- Joins a robot's head frame to the shaft on which it nods.
- Datum: the shaft's axis at mid-neck; x right, y to the rear, z up.
- Shaft: 10 mm, with flats 7 apart from x ±28 out to its ends at ±29.8; M4 threads in the ends, for cap screws on 12 mm washers. It is already in place when the head comes on from the front.
- Neck: 50 wide, inside the fork.
- Head frame: rear face at y −48, M3 threads at x ±14, z −2 and 15.
- Stop pin: 5 mm, fixed in the neck at y −21, z 0, reaching left to x −30. It is driven in from the left once the head is on.
- Home sensor: inductive, fixed at y −16, z −14, face at x 27; it needs an edge there when the head is level.
- Driven 15 degrees each way. Torque 1.8 N m; up to 190 N on the stop pin when someone shoves the head.
- 300 a year.

Because the shaft is there first, the fork can't have closed holes. Each cheek has a slot open to the rear, 7.1 mm high, that slides over the flats and carries the torque. The cheeks are 56 mm apart inside, which puts them against the flats' shoulders and leaves 3 mm beside the neck. They are 2 mm thick where the flats are 1.8 long, so an end screw clamps the cheek and not the shaft. Its 7 mm head alone would pass into the slot; the 12 mm washer under it bears on the cheek above and below.

One steel blank with two bends makes both cheeks and the web, which bolts to the head frame with four M3 screws. Steel also suits the inductive sensor: the lower edge runs at z −14, through the sensor's centre, so it switches at level with no extra piece.

The left cheek has a curved window for the stop pin, on a radius of 21 mm. It can be closed all round, because the pin goes in through it after the fork is in place. It allows 16 degrees each way plus 0.3 mm of play, just past the driven range, so the motor never runs into it but a hand does. Zinc plating protects the cut edges.

CAD program (CadQuery, mm):

```python
"""Head fork. About the tilt axis. The stop pin swings in the window of its left cheek."""

import math

import cadquery as cq


def pair(x, y):
    return [(-x, y), (x, y)]


SHEET = 2
CLEAR = {3: 3.4, 4: 4.5, 5: 5.5, 6: 6.6}  # ISO 273 medium
TILT_RANGE = 15
TILT_STOP_R, TILT_STOP_PIN, TILT_OVERRUN = 21, (5, 55), 1  # a head that is pushed comes up against this pin
TILT_FLAT = 7
TILT_HALF = 28
TILT_SENSOR = (-16, -14)
FACE_PLATE_Y = -50
HEAD_FORK_SCREWS = pair(14, -2) + pair(14, 15)


def polar(r, angle):
    return r * math.cos(math.radians(angle)), r * math.sin(math.radians(angle))


def arc_slot(plane, r, start, end, width):
    """A slot with round ends along an arc about the origin of the plane."""
    inner, outer, middle = r - width / 2, r + width / 2, (start + end) / 2
    return (
        plane.moveTo(*polar(inner, start))
        .threePointArc(polar(inner, middle), polar(inner, end))
        .tangentArcPoint(polar(outer, end), relative=False)
        .threePointArc(polar(outer, middle), polar(outer, start))
        .tangentArcPoint(polar(inner, start), relative=False)
        .close()
    )


side, web, low, swing = TILT_HALF + SHEET, FACE_PLATE_Y + SHEET, TILT_SENSOR[1], TILT_RANGE + TILT_OVERRUN

# the bent sheet: the inner radius is one thickness
inside = (
    cq.Workplane("XY")
    .box(2 * TILT_HALF, 12 - web - SHEET, 60, centered=(True, False, True))
    .translate((0, web + SHEET, 0))
    .edges("|Z and <Y")
    .fillet(SHEET)
)
fork = (
    cq.Workplane("YZ")
    .polyline([(web, low), (11, low), (11, 10), (-6, 10), (web + 12, 22), (web, 22)])
    .close()
    .extrude(side, both=True)
    .edges("|Z and <Y")
    .fillet(2 * SHEET)
    .cut(inside)
)

# open slots for the flats of the tilt axis
fork = fork.cut(cq.Workplane("YZ").center(5, 0).rect(20.2, TILT_FLAT + 0.1).extrude(side + 1, both=True))

# window of the stop pin
left = cq.Workplane("YZ", origin=(-side, 0, 0))
fork = fork.cut(arc_slot(left, TILT_STOP_R, 180 - swing, 180 + swing, TILT_STOP_PIN[0] + 0.6).extrude(SHEET))

# screw holes in the web
fork = fork.cut(cq.Workplane("XZ").pushPoints(HEAD_FORK_SCREWS).circle(CLEAR[3] / 2).extrude(1 - web))

result = fork
```
